- The upper jaw of a gripper that loads round bar into lathes. It must not mark the bar.
- Datum: x forward, z up from the tool's axis. Bars lie along y, centred on x = 214.
- Bars: 40 to 45 mm, pushed in from the front.
- The jaw hangs under a plate at z = 130, which has screw holes for M5 at x = 200 and 238, y = 0.
- The frame's front face stands at x = 178 behind the jaw's upper end.
- The lower jaw has a vee with flanks that rise 1 in 2. Its root moves from z = −40 (open) to z = 10 (closed).
- Clamping force: up to 707 N, upward.
- Oil and coolant; a wear part.
- 1,500 a year, and spares.

Acetal doesn't scratch turned bar, and oil doesn't harm it. The jaw is one profile through its whole width, so it is milled from 50 mm plate and drilled from above.

Its vee has the same 1 in 2 flanks as the lower jaw's, so every bar centres on x = 214. With the root at z = 50, the closed roots stand 40 mm apart, and bars down to 40 / 1.118 = 36 mm are still clamped. The front tip ends at z = 29, which lets the bar in when the lower jaw drops.

The root is rounded by 8 mm. Bars touch 9 to 10 mm from the middle, on the flat flanks, so the rounding never carries them.

Clamping presses the jaw against its plate. The two M5 therefore only hold it in place, and threads 15 mm deep in the plastic are enough. The back stands 4 mm off the frame at the top and draws away below.

CAD program (build123d, mm):

```python
"""Fixed jaw."""

import math
from collections import namedtuple
from build123d import *

CENTRE = (0, 0)
Thread = namedtuple("Thread", "pitch core clear head key")
METRIC = {3: Thread(0.5, 2.5, 3.4, 5.5, 2.5), 4: Thread(0.7, 3.3, 4.5, 7, 3), 5: Thread(0.8, 4.2, 5.5, 8.5, 4),
          6: Thread(1, 5, 6.6, 10, 5), 8: Thread(1.25, 6.8, 9, 13, 6), 10: Thread(1.5, 8.5, 11, 16, 8),
          16: Thread(2, 14, 18, 24, 14), 24: Thread(1, 23, 26, 36, 19), 32: Thread(1.5, 30.5, 33, 40, 36)}  # M24 and M32 have the fine pitch
POINT = math.tan(math.radians(20))  # a 140 degree drill point
Seat = namedtuple("Seat", "name at d floor top lead", defaults=[0])  # round; a lead-in marks a fit
Moat = namedtuple("Moat", "name at inner outer floor top")  # a ring-shaped pocket
Pad = namedtuple("Pad", "name at size floor top turn", defaults=[0])  # oblong, with corners of PAD_CORNER
Slot = namedtuple("Slot", "name at d run floor top")  # round-ended, its centres so far apart along X
Holes = namedtuple("Holes", "name at d top depth kind passage", defaults=["drill", 0])
PAD_CORNER = 10


def polar(r, angle, at=CENTRE):
    return at[0] + r * math.cos(math.radians(angle)), at[1] + r * math.sin(math.radians(angle))


def ring(count, circle, start=0, at=CENTRE):
    return [polar(circle / 2, start + 360 * k / count, at) for k in range(count)]


def grid(xs, ys):
    return [(x, y) for x in xs for y in ys]


FRAME_TOP = 130
JAW_LINE = 214
JAW_WIDTH = 72
VEE_SLOPE = 0.5
FIXED_VEE = 50
MOVING_VEE = -20
JAW_T, ROD_TOP, JAW_SKIRT = {"Fixed jaw": 50, "Moving jaw": 68}, -42, -58
JAW_SCREWS = grid((JAW_LINE - 14, JAW_LINE + 24), (0,))
CYLINDER_SQUARE = 58
ROD_PLATE_T, ROD_PLATE_SCREWS, JAW_SLEEVE = 10, ring(4, 54, 45, (JAW_LINE, 0)), (5.3, 8, 10)
JAW_SEAT = ROD_TOP + ROD_PLATE_T
WAYS = {"+X": (1, 0, 0), "-X": (-1, 0, 0), "+Y": (0, 1, 0), "-Y": (0, -1, 0), "+Z": (0, 0, 1), "-Z": (0, 0, -1)}
CUT = Mode.SUBTRACT


def point(side, at, level):
    return (*at[:"XYZ".index(side[1])], level, *at["XYZ".index(side[1]):])


def facing(side, level=0, at=CENTRE):
    """The plane at that level whose normal points to that side."""
    return Plane(point(side, at, level), (0, 1, 0) if side[1] == "X" else (1, 0, 0), WAYS[side])


def spot(side, level=0, at=CENTRE, turn=0):
    return facing(side, level, at).location * Rot(0, 0, turn)


def outline(corners, grow=0):
    """A face through corners (u, v, radius), grown all round by so much."""
    ps = [Vector(u, v) for u, v, _ in corners]
    hand = math.copysign(1, sum(a.cross(b).Z for a, b in zip(ps, ps[1:] + ps[:1])))
    arcs = []
    for before, here, after, (_, _, r) in zip(ps[-1:] + ps, ps, ps[1:] + ps[:1], corners):
        a, b = (before - here).normalized(), (after - here).normalized()
        half, inward = math.radians(a.get_angle(b)) / 2, (a + b).normalized()
        convex = math.copysign(1, b.cross(a).Z) * hand
        corner, r = here - inward * (convex * grow / math.sin(half)), max(r + convex * grow, 1)
        arcs.append((corner + a * (r / math.tan(half)), corner + inward * (r / math.sin(half) - r), corner + b * (r / math.tan(half))))
    edges = [e for arc, then in zip(arcs, arcs[1:] + arcs[:1]) for e in (Edge.make_three_point_arc(*arc), Edge.make_line(arc[2], then[0]))]
    return Face(Wire(edges))


def oblong(at, size, r, turn=0):
    corners = [Vector(i * size[0] / 2, j * size[1] / 2).rotate(Axis.Z, turn) for i, j in ((-1, -1), (1, -1), (1, 1), (-1, 1))]
    return [(at[0] + c.X, at[1] + c.Y, r) for c in corners]


def slot_face(d, run):
    """A round-ended slot along X."""
    ends = [[Vector(polar(d / 2, angle + turn, polar(run / 2, turn))) for angle in (-90, 0, 90)] for turn in (0, 180)]
    return Face(Wire([e for arc, then in zip(ends, ends[::-1]) for e in (Edge.make_three_point_arc(*arc), Edge.make_line(arc[2], then[0]))]))


def prism(axis, corners, start, end, draft=0, grow=0, edge=0):
    """An outline drawn along X, Y or Z from start to end, narrowing by its draft, with its far edge rounded."""
    side = "-Y" if axis == "Y" else "+" + axis
    near = facing(side, start) * outline(corners, grow)
    if draft:
        far = facing(side, end) * outline(corners, grow - abs(end - start) * math.tan(math.radians(draft)))
        solid = Solid.make_loft([near.outer_wire(), far.outer_wire()], ruled=True)
    else:
        solid = Solid.extrude(near, Vector(WAYS["+" + axis]) * (end - start))
    if edge:
        solid = solid.fillet(edge, [e for e in solid.edges() if abs(e.center().dot(Vector(WAYS["+" + axis])) - end) < 1e-3])
    return solid


def turned(profile, axis="Z", at=CENTRE):
    """A solid of revolution through (radius, level) or (radius, level, edge radius), about an axis parallel to X, Y or Z."""
    face = Face(Wire.make_polygon([(p[0], 0, p[1]) for p in profile]))
    for r, level, edge in (p for p in profile if len(p) > 2):
        face = face.fillet_2d(edge, [face.vertices().sort_by_distance((r, 0, level))[0]])
    return Solid.revolve(face, 360, Axis.Z).moved(spot("+" + axis, 0, at))


def rod(d, start, end, axis="Z", at=CENTRE, bore=0):
    return turned([(bore / 2, start), (d / 2, start), (d / 2, end), (bore / 2, end)], axis, at)


def hole_depths(holes):
    """The drill's diameter, and the depth to which it cuts that diameter."""
    if holes.kind == "tap":
        return METRIC[holes.d].core, holes.passage or holes.depth + 2 * METRIC[holes.d].pitch
    return (holes.d - (0.2 if holes.d < 13 else 0.5), holes.depth + 1) if holes.kind == "ream" else (holes.d, holes.depth)


def cutters(side, cut):
    """The solids that one machined feature takes away."""
    axis, out = side[1], int(side[0] + "1")
    if isinstance(cut, Pad):
        return [prism(axis, oblong(cut.at, cut.size, PAD_CORNER, cut.turn), cut.floor, cut.top + out)]
    if isinstance(cut, Slot):
        return [Solid.extrude(facing(side, cut.floor, cut.at) * slot_face(cut.d, cut.run), Vector(WAYS[side]) * (abs(cut.top - cut.floor) + 0.3))]
    if isinstance(cut, Moat):
        return [rod(cut.outer, cut.floor, cut.top + out * 0.3, axis, cut.at, cut.inner)]
    if isinstance(cut, Seat):
        r = cut.d / 2
        mouth = [(r, cut.top - out * cut.lead), (r + cut.lead + 0.3, cut.top + out * 0.3)] if cut.lead else [(r, cut.top + out * 0.3)]
        return [turned([(0, cut.floor), (r, cut.floor), *mouth, (0, cut.top + out * 0.3)], axis, cut.at)]
    drill, deep = hole_depths(cut)
    steps = [(0, -0.5), (cut.d / 2, -0.5), (cut.d / 2, cut.depth)]
    steps += [(drill / 2, cut.depth), (drill / 2, deep)] * (drill < cut.d) + [(0, deep + POINT * drill / 2 * (cut.kind not in ("sink", "bottom", "thread")))]
    return [turned([(r, cut.top - out * down) for r, down in steps], axis, at) for at in cut.at]


def machine(cuts):
    """Cuts a table of features from the part that is being built."""
    for side, features in cuts.items():
        for feature in features:
            add(cutters(side, feature), mode=CUT, clean=False)


JAW_REAR, JAW_FRONT, GUIDE_FACE = JAW_LINE - JAW_WIDTH / 2, JAW_LINE + JAW_WIDTH / 2, JAW_LINE + CYLINDER_SQUARE / 2 + 0.3


def vee(root, way, rear, front):
    """The tips and the root of a vee that opens that way along Z."""
    return [(JAW_LINE + x, root + way * VEE_SLOPE * abs(x), r) for x, r in ((-rear, 1), (0, 8), (front, 1))]


JAW_OUTLINES = {
    "Fixed jaw": [*vee(FIXED_VEE, -1, 28, 42), (JAW_FRONT, FRAME_TOP, 1), (JAW_REAR + 4, FRAME_TOP, 1), (JAW_REAR + 12, 92, 20)],
    "Moving jaw": [*vee(MOVING_VEE, 1, 36, 36), (JAW_FRONT + 12, -104, 2), (GUIDE_FACE, -104, 2), (GUIDE_FACE, JAW_SKIRT, 7.5), (JAW_REAR, JAW_SKIRT, 2)]}
JAW_CUTS = {"Fixed jaw": {"+Z": [Holes("screws", JAW_SCREWS, 5, FRAME_TOP, 15, "tap")]},
            "Moving jaw": {"+Z": [Holes("counterbores", ROD_PLATE_SCREWS, 11, JAW_SEAT + JAW_SLEEVE[2] + 20, 20, "sink"),
                                  Holes("sleeves", ROD_PLATE_SCREWS, JAW_SLEEVE[1] + 0.2, JAW_SEAT + JAW_SLEEVE[2], JAW_SLEEVE[2] + 1)],
                           "-Z": [Pad("room for the cylinder", (JAW_LINE, 10), (CYLINDER_SQUARE + 0.6, CYLINDER_SQUARE + 20.6), JAW_SEAT, JAW_SKIRT - 8),
                                  Holes("room for the rod screw", [(JAW_LINE, 0)], 15, JAW_SEAT, 8.5, "sink")]}}  # the cylinder's room is open toward +Y
name = "Fixed jaw"

with BuildPart() as piece:
    with BuildSketch(Plane.XZ):
        add(outline(JAW_OUTLINES[name]))
    extrude(amount=JAW_T[name] / 2, both=True)
    machine(JAW_CUTS[name])

result = piece.part
```
